- Show through a small window whether a hand-operated switch is open or closed. It must follow the blades' own shaft, never the handle, and be readable without colour.
- Datum: the shaft's axis, with distances toward the rear and up.
- The shaft ends in a 13 mm square, 1.7 mm long, its sides level and upright while the switch is closed, in front of a shoulder 19.9 mm across. An M8 bolt in the shaft's end, its flange 18 mm across, holds the part against the shoulder.
- The window is 22 mm across, centred 49 mm in front of the axis and 183.5 mm above it. Its sheet lies 9.3 mm beyond the shoulder.
- Opening turns the shaft 80°, its top moving toward the front. The throw takes about 50 ms.
- The handle's hub, 32 mm across, passes through the same plane 42 mm behind the axis and 236 mm above it.
- Halfway through the throw, neither sign may show.
- Indoors of a vented outdoor cabinet.
- 1,200 a year.

Shape tells the two states apart: an upright bar, 14 × 4 mm, for closed and a 14 mm round hole for open. Both fit inside the 22 mm window. They are cut through, so there is no paint to fade.

The window's centre is 190 mm from the axis, so the marks sit on that radius, 80° apart. A rim 32 mm wide joins them. It covers the window with 5 mm to spare all round, and in mid-throw only blank metal shows. The rim's outer radius is 206 mm, and it passes the handle's hub 18 mm away.

The flag is flung round with the blades, so it should be light. Two 20 mm spokes carry the rim from a 40 mm centre, and the rest is left out. In 1.9 mm aluminium it weighs about 83 g; steel would weigh nearly three times as much.

A 13.1 mm square hole fixes its angle on the shaft. The sheet is 0.2 mm thicker than the square is long, so the bolt clamps it on the shoulder. The laser cuts everything in one pass, and the piece is then tumbled and anodised.

The part in FreeCAD (millimetres):

```python
"""Position flag. Turns with the blades behind the window, which shows its bar when they are closed and its round hole when they are open."""

from math import cos, radians, sin

import FreeCAD as App
import Part
from FreeCAD import Vector

THROW = 80
LEVER_BOSS_D = 40
AXLE_SQUARE = 13
FLAG_R, FLAG_ANGLE, FLAG_T, FLAG_RIM, FLAG_SPOKE, FLAG_MARK = 190, 105, 1.9, 32, 20, (14, 4)

AXIS = Vector(1, 0, 0)
CENTRE = AXIS * (-FLAG_T / 2)


def polar(radius, angle, about=CENTRE):
    return about + Vector(0, radius * cos(radians(angle)), radius * sin(radians(angle)))


def plate(*curves):
    wire = Part.Wire([curve.toShape() for curve in curves])
    return Part.Face(wire).extrude(AXIS * FLAG_T)


def disc(d, centre=CENTRE):
    return Part.makeCylinder(d / 2, FLAG_T, centre, AXIS)


def slot(width, a, b):
    """A band with round ends along a line."""
    along = (b - a).normalize() * (width / 2)
    side = AXIS.cross(along)
    return plate(
        Part.LineSegment(a - side, b - side),
        Part.Arc(b - side, b + along, b + side),
        Part.LineSegment(b + side, a + side),
        Part.Arc(a + side, a - along, a - side),
    )


def arc_slot(width, radius, start, span):
    end = start + span
    inner = [polar(radius - width / 2, start + span * k) for k in (0, 0.5, 1)]
    outer = [polar(radius + width / 2, start + span * k) for k in (0, 0.5, 1)]
    return plate(
        Part.Arc(*outer),
        Part.Arc(outer[2], polar(width / 2, end + 90, polar(radius, end)), inner[2]),
        Part.Arc(*reversed(inner)),
        Part.Arc(inner[0], polar(width / 2, start - 90, polar(radius, start)), outer[0]),
    )


(length, width), first, half = FLAG_MARK, FLAG_ANGLE - THROW, AXLE_SQUARE / 2 + 0.05
closed, opened = polar(FLAG_R, FLAG_ANGLE), polar(FLAG_R, first)

flag = disc(LEVER_BOSS_D).multiFuse([
    slot(FLAG_SPOKE, CENTRE, closed),
    slot(FLAG_SPOKE, CENTRE, opened),
    arc_slot(FLAG_RIM, FLAG_R, first, THROW),
]).removeSplitter()
flag = flag.cut(slot(width, *[polar((length - width) / 2, angle, closed) for angle in (90, 270)]))
flag = flag.cut(disc(length, opened))
flag = flag.cut(Part.makeBox(FLAG_T, 2 * half, 2 * half, CENTRE + Vector(0, -half, -half)))

result = flag
Part.show(result)
```
